To tighten a pipe vise by hand, a bar goes through a 10 mm cross hole in the 22 mm head of its screw. A 200 N push near the end must give at least 21 N m about the screw's axis, yet the bar should not stick out far on both sides, and it must never drop out. The top of the vise's frame can come within 29 mm of the bar's axis. The bar is handled with oily gloves, outdoors, and 5,000 are needed a year.

A fixed bar with the same reach would be over 240 mm long. One that slides needs only 141 mm: pushed to its stop it reaches 121 mm from the axis, and a palm at 107 mm gives 21.4 N m.

At 9.5 mm it slides easily in the 10 mm hole. Bending where it leaves the head is 200 N x 96 mm = 19.2 N m, or 228 MPa, so it is C45 steel with the shank induction hardened. Both ends are barrel-shaped knobs, 13.5 mm across and 9 mm long, too big for the hole and comfortable to push. One is cold headed from the wire. The other end stays soft and is upset once the bar is in the screw, so there is no screwed ball to work loose. The knobs stay over 20 mm clear of the frame.

The part in FreeCAD (millimetres):

```python
"""Tommy bar."""

import FreeCAD as App
import Part
from FreeCAD import Vector

BAR_D = 9.5
BAR_L = 141
KNOB_D, KNOB_END, KNOB_L = 13.5, 10, 9

end, neck = BAR_L / 2, BAR_L / 2 - KNOB_L

lower_knob = Part.Arc(
    Vector(KNOB_END / 2, 0, -end),
    Vector(KNOB_D / 2, 0, -end + KNOB_L / 2),
    Vector(KNOB_END / 2, 0, -neck),
).toShape()
bar = Part.makePolygon([
    Vector(KNOB_END / 2, 0, -neck),
    Vector(BAR_D / 2, 0, -neck),
    Vector(BAR_D / 2, 0, neck),
    Vector(KNOB_END / 2, 0, neck),
])
upper_knob = Part.Arc(
    Vector(KNOB_END / 2, 0, neck),
    Vector(KNOB_D / 2, 0, end - KNOB_L / 2),
    Vector(KNOB_END / 2, 0, end),
).toShape()
axis = Part.makePolygon([
    Vector(KNOB_END / 2, 0, end),
    Vector(0, 0, end),
    Vector(0, 0, -end),
    Vector(KNOB_END / 2, 0, -end),
])

profile = Part.Wire([lower_knob] + bar.Edges + [upper_knob] + axis.Edges)
result = Part.Face(profile).revolve(Vector(0, 0, 0), Vector(0, 0, 1), 360)
Part.show(result)
```
